- Covers a ventilation hole on the side of an outdoor robot. One hole has a fan behind it, the other a speaker; 200 pieces a year.
- Datum: the hole's centre on the wall's outer face; the wall is nearly upright.
- Hole: 56 mm in a 3 mm plastic wall.
- Filter: a round mat, 61 × 5 mm, lies against the wall over the fan's hole and is renewed from outside. The speaker is weatherproof and has none.
- Fixing points: four posts on a 50 mm square, 18 mm behind the outer face, with 2.8 mm pilot holes 11 mm deep. Fan or speaker is clamped by the same screws.
- A drained trough behind each hole, round fan or speaker, catches some spray.
- Room: other openings begin 68 mm ahead; the wall ends 66 mm below.
- IP55 spray, sun, −20 to +50 °C, and an occasional knock.

Air must pass and water must not, which means slanted slats. These would need slides in a mould, so at 200 a year I print the cowl in PA12.

It is 76 × 84 mm and 12 mm deep. The inner 5 mm is a 61 mm pocket for the filter, so the mat comes away with the cowl. Through the other 7 mm run eight louvres, 38 mm wide and 4.5 mm high, falling outward at 45°. Each drops 7 mm over its depth, 2.5 mm more than its height, so level or falling spray finds no straight way. A jet from below that rises at about 20 to 60° can still enter straight and is left to filter and trough; at the other hole, without a filter, the weatherproof speaker must stop it, and the trough catch what gets past.

Square to the flow the slots open 8 × 38 × 3.2 = 970 mm², about half of the fan's free ring. I accept that for the shelter.

The screw heads are sunk 6 mm. A 32 mm tapping screw then passes wall and fan and bites 8 mm into the post.

The part in build123d (millimetres):

```python
"""Cowl. Its louvres fall outward at 45 degrees and overlap, so that level or falling spray finds no straight way in. It comes off from outside, with the filter."""

from build123d import *

SIDES = (-1, 1)
UP = (Align.CENTER, Align.CENTER, Align.MIN)


def grid(x, y):
    """The four corners of a pattern x by y about the origin."""
    return [(i * x / 2, j * y / 2) for i in SIDES for j in SIDES]


COWL = (76, 84, 12)
FAN_SCREWS = grid(50, 50)
LOUVRE, LOUVRE_PITCH, LOUVRES, COWL_COUNTERBORE = (38, 4.5), 7, 8, (7.5, 6)
FILTER_T = 5
FAN_FILTER_D = 61
TAPPING_D = 3.5

wide, high = LOUVRE
fall = COWL[2] - FILTER_T
with BuildPart() as cowl:
    with BuildSketch() as outline:
        Rectangle(*COWL[:2])
        fillet(outline.vertices().group_by(Axis.Y)[-1], 6)
        fillet(outline.vertices().group_by(Axis.Y)[0], 18)
    extrude(amount=COWL[2])
    fillet(cowl.edges().group_by(Axis.Z)[-1], 2)
    Cylinder(FAN_FILTER_D / 2, FILTER_T, align=UP, mode=Mode.SUBTRACT)
    with BuildSketch(Plane.YZ):
        with Locations((-high, FILTER_T)), GridLocations(LOUVRE_PITCH, 0, LOUVRES, 1):
            Polygon((0, 0), (-fall, fall), (high - fall, fall), (high, 0), align=None)
    extrude(amount=wide / 2, both=True, mode=Mode.SUBTRACT)
    with Locations((0, 0, COWL[2])), Locations(*FAN_SCREWS):
        CounterBoreHole(TAPPING_D / 2 + 0.3, COWL_COUNTERBORE[0] / 2, COWL_COUNTERBORE[1])

result = cowl.part
```
